A toy robot wears a grey belt buckle with a blue centre. This part is the blue centre; 50,000 a year.

- It lies in a flat-floored recess with a 3.1 mm through hole. Take the hole's axis and the recess floor as datum.
- Recess outline: 15.8 mm to each side, top edge 5.3 mm up, lower side corners 2.5 mm down, and a point 10 mm down on the centre line.
- The buckle's rim stands 0.9 mm above the floor. The blue must stand a little above the rim, but not more than 2 mm above the floor.
- Behind the hole, about 1.6 mm below the floor, lies the robot's body. Nothing may touch it.
- A grey margin should show all round.
- A child must not get it off with a 90 N pull.

It is a small coloured plate with no moving neighbour, so I mould it in blue ABS, which saves painting inside a recess and cements well.

The outline repeats the recess 1 mm further in, which gives the grey margin and hides small errors of position. The plate is 1.35 mm thick and its face ends 1.4 mm above the floor, 0.5 mm proud of the rim. Its sides lean 15°, so they catch the light and leave the tool easily.

A 3 mm peg in the 3.1 mm hole centres it. The peg ends 1.3 mm below the floor, short of the body behind. The peg does not stop it turning, so the plate is set square to the rim by eye before the cement grips.

The cemented back covers about 280 mm², so 90 N loads the joint with 90/280 = 0.3 MPa. The tool parts on the back, which leaves the face free of a line.

CAD program (CadQuery, mm):

```python
"""Buckle inlay, drawn where it sits on the robot: X across, Y up from the ground, Z forward.
The hole's axis is at X = 0, Y = 181, and the recess floor at Z = 42.6."""

import cadquery as cq

PEG = 3
BUCKLE_Z = 42
BUCKLE = [(-19, 176.5), (0, 167.5), (19, 176.5), (19, 189.5), (-19, 189.5)]

inlay = (
    cq.Workplane("XY", origin=(0, 0, BUCKLE_Z + 0.65))
    .polyline(BUCKLE)
    .close()
    .offset2D(-4.2)
    .extrude(2 - 0.65, taper=15)
)
peg = (
    cq.Workplane("XY", origin=(0, 181, BUCKLE_Z - 0.7))
    .circle(PEG / 2)
    .extrude(1 + 0.7)
)

result = inlay.union(peg)
```
